A cam swings on an upright 7.88 mm spindle inside an indoor switch and must not climb it. Above the cam's bush, whose peened rim is 13 mm across, there are 4.0 mm up to the steel wall that steadies the spindle in an 8.2 mm hole. This piece fills that space, loose on the spindle, and lets the cam turn through 92 degrees without binding. It carries only the light end thrust of a cam that tries to tilt under its spring. The mechanism is greased, and 2,000 pieces are needed a year.

A plain ring is enough. It is 3.6 mm long, which leaves 0.4 mm of end play in the 4.0 mm space: the cam cannot climb noticeably, and paint on the wall or a high peened rim does not clamp it.

The 8.4 mm bore runs 0.5 mm free on the spindle, because the ring guides nothing sideways. Its outside diameter is 14 mm, so it covers the whole 13 mm rim and bears on the wall well outside the 8.2 mm hole.

It is turned, bored and parted off from 14 mm bar, whose surface can stay as it is. With so little load, the steel is chosen for cutting: 11SMnPb30 gives short chips and clean faces. Zinc plating protects it.

The model, in CadQuery:

```python
"""Upper sleeve."""

import cadquery as cq

PLATE = 3
PIN = 8
PEEN = (8.5, 1.5)
PLAY = 0.4
GAP = 20
CAM_H = 11.5
BUSH = 14
UPPER_SLEEVE_H = GAP - CAM_H - PLATE - PEEN[1] - PLAY


result = (
    cq.Workplane("XY")
    .circle(BUSH / 2)
    .circle((PIN + PLAY) / 2)
    .extrude(UPPER_SLEEVE_H)
)
```
